Each half of a locket has one of these along its hinge, so 40,000 a year. It seats the hinge barrels, closes the gap between rim plate and dome, and stops the lid when open.

Datum: hinge axis in the seam plane; y toward the body centre, z into the half.
- Barrels: 1.5 mm diameter on the axis. Some are soldered to this half, the others must turn past it.
- Rim plate: inner face at z = 0.4, reaching to within 0.75 mm of the axis.
- Dome: cut to a flat that starts at y = 1.45, z = 0.4 and rises 30 degrees toward the hinge.
- A picture film has its edge at y = 1.5.
- The barrels end at x = ±4.6 on the axis, mitred 35 degrees, longer inboard. This part shows beside them as the hinge's shoulder.
- The lid must open at least 140 degrees and then stop against 5 N at its free edge, 17.35 mm from the axis.
- Torch soldered, silver look, no nickel.

One constant section can answer every neighbour, so the part is sawn from a drawn strip of brass C260. The same piece serves both halves.

The section is a wedge. Its foot lies on the rim plate and ends at y = 1.45, 0.05 mm short of the film. Its back slopes at 30 degrees under the dome. A groove of 1.65 mm leaves 0.075 mm round the barrels, for solder or for running.

The heel is a flat, 100 degrees round from the inboard side. Two heels meet when the lid has turned 360 − 200 = 160 degrees. The flat runs from the groove out to 1.15 mm from the axis, so it is 0.325 mm wide and about 8.5 mm long. The push puts 5 × 17.35/0.99 = 88 N on 2.8 mm², or 32 MPa, against about 110 for annealed brass.

The crest is rounded at 0.6 mm. The ends follow the 35 degree mitre and lean inward by 20 degrees from upright, so that the shoulder blends into the hinge.

The model, in CadQuery:

```python
"""Bearer. The origin is the body's centre in the seam plane, so the hinge axis lies at y = HINGE_Y."""

from math import cos, radians, sin, tan
import cadquery as cq

SHEET = 0.4
HINGE_Y = -8.35
HINGE_L = 9.2
MITRE = 35
OPEN_ANGLE = 160  # the heels of the bearers meet there
GROOVE_D = 1.65
TOE_Y, WEDGE = -6.9, 30  # the slope under the shell starts there
HEEL_R, CREST_R = 1.15, 0.6  # the crest stands 0.4 over the knuckles, without the solder that blends it in
BEVEL = 20  # the ends slope down to the knuckles


def bearer_bar():
    """Along the hinge: the foot on the rim, the slope under the shell, the heel and the groove."""
    heel_angle = radians(180 - OPEN_ANGLE / 2)
    heel_y = HINGE_Y + HEEL_R * cos(heel_angle)
    top = HEEL_R * sin(heel_angle)
    crest_y = TOE_Y - (top - SHEET) / tan(radians(WEDGE))
    groove = cq.Workplane("YZ").moveTo(HINGE_Y, 0).circle(GROOVE_D / 2).extrude(HINGE_L)
    return (
        cq.Workplane("YZ")
        .polyline([(HINGE_Y, 0), (heel_y, top), (crest_y, top), (TOE_Y, SHEET), (HINGE_Y, SHEET)])
        .close()
        .extrude(HINGE_L)
        .edges(cq.selectors.NearestToPointSelector((HINGE_L / 2, crest_y, top)))
        .fillet(CREST_R)
        .cut(groove)
    )


end_plane = cq.Plane(
    origin=(HINGE_L / 2, HINGE_Y, SHEET),
    xDir=(tan(radians(MITRE)), 1, 0),
    normal=(1, -tan(radians(MITRE)), tan(radians(BEVEL))),
)
end_waste = cq.Workplane(end_plane).rect(4 * HINGE_L, 4 * HINGE_L).extrude(2 * HINGE_L)

result = bearer_bar().cut(end_waste).mirror("YZ", union=True)
```
